We need one of the two rear walls that meet in a corner of a busbar fitting's tee box. The datum is the tee's crossing on the base: x out along the run, y toward the branch, z up.

Packed bars and packing press against the wall's face at y = 12. A short circuit pushes that face outward with 0.6 MPa. Base and lid lie at z = 0 and z = 190; each has a tongue 2.5 wide and 2.5 high, centred at y = 17, with 0.75 of paste to go on both sides. Their lips begin at y = 59.

The matching wall runs along the branch with its face at x = 12, and the two become one rigid corner. The bars bend round that corner with an inside radius of 7. The run's own side wall starts at x = 132.5; leave 1.5 for sealant. M6 ties cross the box at x = 50 and 118, z = 115, and at x = 118, z = 167. Lid and base are each drilled for a 4.8 mm rivet at x = 95, y = 30, and the base also for an M6 bolt at x = 60, y = 30.

Height is the problem. Held only at base and lid, an 8 mm web would see 0.6 × 190²/8 ÷ (8²/6) = 254 MPa. The row of ties at z = 115 cuts the longest span to 115 mm and the stress to about 93 MPa, so 8 mm is enough.

The wall is an extruded channel, 190 high and 30 deep, with 4 mm flanges and a groove 4 wide and 3 deep for each tongue. I choose 6061-T6 because the corner is welded, and this alloy keeps more strength beside a weld than 6063.

It is 119 mm long at the bars' face, from x = 131 to 12, and cut there at 45° for the corner. The web's inner edge is rounded to 8 mm, so it lies inside the bars' bend. The web has three 6.6 mm holes for the ties. A 5 mm rivet hole in each flange and one 6.6 mm bolt hole in the lower one fix it to lid and base.

The model, in OpenSCAD:

```openscad
// Box right wall, drawn upside down. Its origin is at x = 131, y = 12, z = 95 of the brief's datum:
// x runs from the open end toward the corner, y outward from the bars' face, and z down from half height.
// The heights BAR_Z, LINK_Z, TIE_Z and BOX_MID count upward from the floor, 25 below the base's z = 0.

$fn = 96;
eps = 0.01;

BOX = 140;  // crossing to the inside of each riser, the upright plate that joins the lid to the lower cover beside it
POLES = ["PE", "L1", "L2", "L3", "N"];
LIVE = [for (i = [1 : len(POLES) - 1]) POLES[i]];
BAR_T = 4;
PE_T = 2;
MAIN_BAR_H = 100;
TAP_BAR_H = 60;
// a seamless coat on each welded conductor, and layers of half-lapped tape over it
EPOXY = 0.25;
TAPE_T = 0.125;
TAPE_LAYERS = 2;
FILM = EPOXY + TAPE_LAYERS * 2 * TAPE_T;
STACK_PITCH = BAR_T + 2 * FILM;
STACK = PE_T + len(LIVE) * STACK_PITCH;
BAR_R = 7;  // inside of the stack at a corner
EDGE = 5;  // from the live copper to the covers
LINK_GAP = 20;  // links above the main bars
OUTER_TIE = 118;
TOP_TIE = 52;
RUN_INNER_TIES = [[50, 0]];
MAIN_OUTER_TIES = [for (z = [0, TOP_TIE]) [OUTER_TIE, z]];
WALL = 3;
LIP_OUT = 22;
COVER_H = WALL + LIP_OUT;
// two tongues lock into the side walls, and take their thrust in a short circuit
TONGUE_W = 2.5;
TONGUE_H = 2.5;
TONGUE_R = 0.5;
TONGUE_OUT = 5;  // from the stack
BAR_Z = COVER_H + EDGE;
LINK_Z = BAR_Z + MAIN_BAR_H + LINK_GAP;
TIE_Z = LINK_Z - LINK_GAP / 2;
MAIN_SIDE_H = MAIN_BAR_H + 2 * EDGE;
BOX_SIDE_H = MAIN_SIDE_H + LINK_GAP + TAP_BAR_H;
BOX_MID = COVER_H + BOX_SIDE_H / 2;
FLANGE = 30;
FLANGE_T = 4;
// the webs hold the stack together in a short circuit, and bow too little to pry at flanges and rivets
WEB_T = 8;
WEB_R = 3;
BEDDING_T = 0.75;  // beside each tongue, for the scatter of the stack and the welded covers; epoxy paste fills it
GROOVE_W = TONGUE_W + 2 * BEDDING_T;
GROOVE_DEPTH = TONGUE_H + TONGUE_R;
MITRE_R = BAR_R + 1;  // the corner of two inner walls is rounded, to lie inside the bend of the stack
RISER_GAP = 1.5;  // the lid and its risers drop over the cleats, angles that cover the seams at the ends of the box walls, with this much room at each riser, which is then shimmed
BOX_END = BOX - RISER_GAP;
CLEAT_T = 3;
END_SLOT = 4.5;  // between a box wall's flange and the cleat
BOX_WEB = BOX_END - CLEAT_T - END_SLOT;  // where the box walls end
RIGHT_TIES = [for (t = concat(RUN_INNER_TIES, MAIN_OUTER_TIES)) [t[0], TIE_Z + t[1]]];
RIVET_HOLE = 5;
RIVET_LINE = 30;
BOX_BACK_RIVETS = [[95, RIVET_LINE]];  // clear of the web
BOX_BACK_BOLTS = [[60, RIVET_LINE]];
M6_CLEAR = 6.6;

// A point of the plan, as [x, y] of the wall.
function on_wall(p) = [BOX_WEB - p[0], p[1] - STACK / 2];

module rectangle_rounded(width, height, r) {
    offset(r = r)
        square([width - 2 * r, height - 2 * r], center = true);
}

module channel_section(height) {
    difference() {
        translate([0, -height / 2])
            square([FLANGE, height]);
        translate([WEB_T + FLANGE / 2, 0])
            rectangle_rounded(FLANGE, height - 2 * FLANGE_T, WEB_R);
        for (y = [-height / 2, height / 2])
            translate([TONGUE_OUT, y])
                rectangle_rounded(GROOVE_W, 2 * GROOVE_DEPTH, TONGUE_R);
    }
}

// What the mitre and its rounded corner take away, in the plan.
module mitre_cut(length) {
    polygon([
        [length + eps, -eps],
        [length + eps, FLANGE + eps],
        [length - FLANGE - eps, FLANGE + eps]
    ]);
    difference() {
        translate([length - MITRE_R, -eps])
            square([MITRE_R + eps, MITRE_R + eps]);
        translate([length - MITRE_R, MITRE_R])
            circle(r = MITRE_R);
    }
}

module channel(height, length) {
    difference() {
        rotate([90, 0, 90])
            linear_extrude(height = length)
                channel_section(height);
        linear_extrude(height = height + 2 * eps, center = true)
            mitre_cut(length);
    }
}

// Holes through the flange whose middle is at z.
module flange_holes(points, d, z) {
    for (p = points)
        translate([on_wall(p)[0], on_wall(p)[1], z])
            cylinder(d = d, h = FLANGE_T + 2 * eps, center = true);
}

// A channel as high as the box, with the holes for ties in its web.
module box_wall(length, lid_rivets, foot_rivets, ties, foot_bolts) {
    flange_mid = (BOX_SIDE_H - FLANGE_T) / 2;
    difference() {
        channel(BOX_SIDE_H, length);
        flange_holes(foot_bolts, M6_CLEAR, flange_mid);
        flange_holes(lid_rivets, RIVET_HOLE, -flange_mid);
        flange_holes(foot_rivets, RIVET_HOLE, flange_mid);
        for (t = ties)
            translate([BOX_WEB - t[0], -eps, BOX_MID - t[1]])
                rotate([-90, 0, 0])
                    cylinder(d = M6_CLEAR, h = WEB_T + 2 * eps);
    }
}

box_wall(BOX_WEB - STACK / 2, BOX_BACK_RIVETS, BOX_BACK_RIVETS, RIGHT_TIES, BOX_BACK_BOLTS);
```
